Design the pivot pin on which a grapple's jaw swings. Measure inward from the frame's outer face. The frame supports the pin from 0 to 21 mm and from 142 to 160 mm, in 50 mm bores. Between them turns the jaw's hub, with two bronze bushes at 24 to 62 and 103 to 141 mm, bore 50.03 mm once pressed. Two bars on the outer face leave a slot 58 mm wide beside the pin's end.

Worst load is 270 kN across the pin, with one jaw jammed and prised. The outer end scrapes along rock; the inner end is sheltered and can be reached with a spanner and a grease gun. The bushes need regular grease, and a hire yard must be able to drive the pin out. 600 a year.

Each bush passes on 135 kN up to 34 mm from its support, so the pin bends with 4.6 kNm. At 49.9 mm diameter that is about 375 MPa, which calls for 42CrMo4. It is turned, then induction hardened on the journal against grit and ground.

The head is 76 mm across and 12 mm thick, with two flats 57 mm apart. They sit in the 58 mm slot, so the pin cannot turn in the frame and wear its bores. The inner end has an M45 × 1.5 thread for a self-locking nut, and the shoulder stands 0.5 mm past the frame so that the nut does not squeeze the fork.

Grease enters at the sheltered end: a 9 mm hole runs up the axis to a 5 mm outlet 82.5 mm from the head's face, between the bushes, and feeds both. The head stays plain. A chamfer at the shoulder guides the pin through the bores.

The model, in build123d:

```python
"""Main pin."""

from math import cos, dist, radians, sin
from build123d import *

SIDE_Y = 329
SIDE_T = 6
BEAM_T = 15
CHEEK_Y = 202
CHEEK_T = 6
COLLAR_T = 12
PIN_BORE, PIN_D = 50, 49.9  # a slip fit in the plates
LEAD_IN = 1
HEAD_D, HEAD_FLATS, HEAD_T = 76, 57, 12
PIN_THREAD, PIN_PITCH, PIN_TAIL, END_FLOAT = 45, 1.5, 23, 0.5  # M45 x 1.5 for a GUK locknut
PIN_RELIEF, RELIEF_W, UNDERCUT = 42.6, 3, 0.5
GREASE_BORE, GREASE_CROSS = 9, 5
NIPPLE_THREAD = 10
NIPPLE_TAP = 9
BUSH_FLANGE_T = 3
SIDE_FLOAT = 1
OUTER_FLOAT = 3
HUB_Y = CHEEK_Y + CHEEK_T + SIDE_FLOAT + BUSH_FLANGE_T
HUB_L = SIDE_Y - OUTER_FLOAT - BUSH_FLANGE_T - HUB_Y
MAIN_GRIP = SIDE_Y + SIDE_T + BEAM_T - (CHEEK_Y - COLLAR_T)
MAIN_CROSS = SIDE_Y + SIDE_T + BEAM_T - HUB_Y - HUB_L / 2  # grease outlets, from under the head


def on(circle, heading, inset=0):
    x, y, r = circle[:3]
    return x + (r - inset) * cos(radians(heading)), y + (r - inset) * sin(radians(heading))


def swing(turn):
    """Degrees through which the normal swings in a turn: negative round a convex one."""
    _, _, r, a, b = turn
    return -((a - b) % 360) if r > 0 else (b - a) % 360


def outline(*items, mode=Mode.ADD):
    """A face through corners and turns, joined by straights."""
    ends = [(item, item) if len(item) == 2 else (on(item, item[3]), on(item, item[4])) for item in items]
    with BuildLine() as rim:
        for item, (start, end), (following, _) in zip(items, ends, ends[1:] + ends[:1]):
            if dist(start, end) > 1e-6:
                ThreePointArc(start, on(item, item[3] + swing(item) / 2), end)
            if dist(end, following) > 1e-6:
                Line(end, following)
    make_face(rim.edges(), mode=mode)


def turned(section):
    """Revolves a half section of (diameter, z) about z."""
    with BuildSketch(Plane.XZ) as half:
        outline(*[(d / 2, z) for d, z in section])
    revolve(half.sketch.faces(), Axis.Z)


def pin_section(grip, d=PIN_D):
    """Outside of a pin from head to tail; the head bears on z = 0."""
    shoulder, tail = -grip - END_FLOAT, -grip - END_FLOAT - PIN_TAIL
    return [(HEAD_D - 2, HEAD_T), (HEAD_D, HEAD_T - 1), (HEAD_D, 0), (PIN_D - 2 * UNDERCUT, 0), (PIN_D - 2 * UNDERCUT, -RELIEF_W), (d, -RELIEF_W),
            (d, shoulder + 2 * LEAD_IN), (d - 2 * LEAD_IN, shoulder), (PIN_RELIEF, shoulder), (PIN_RELIEF, shoulder - RELIEF_W), (PIN_THREAD, shoulder - RELIEF_W),
            (PIN_THREAD, tail + PIN_PITCH), (PIN_THREAD - 2 * PIN_PITCH, tail)]


grip = MAIN_GRIP
outlet = MAIN_CROSS

section = pin_section(grip)
tail = section[-1][1]
with BuildPart() as part:
    turned([(0, HEAD_T), *section, (0, tail)])
    with GridLocations(HEAD_FLATS + HEAD_D, 0, 2, 1):
        Box(HEAD_D, HEAD_D, HEAD_T, align=(Align.CENTER, Align.CENTER, Align.MIN), mode=Mode.SUBTRACT)
    if outlet:  # grease way from the tail
        with Locations(Plane((0, 0, tail), z_dir=(0, 0, -1))):
            CounterBoreHole(GREASE_BORE / 2, NIPPLE_THREAD / 2, NIPPLE_TAP, -outlet - tail + GREASE_CROSS)
        with Locations(Plane((0, 0, -outlet), z_dir=(1, 0, 0))):
            Cylinder(GREASE_CROSS / 2, PIN_BORE, align=(Align.CENTER, Align.CENTER, Align.MIN), mode=Mode.SUBTRACT)

result = part.part
```
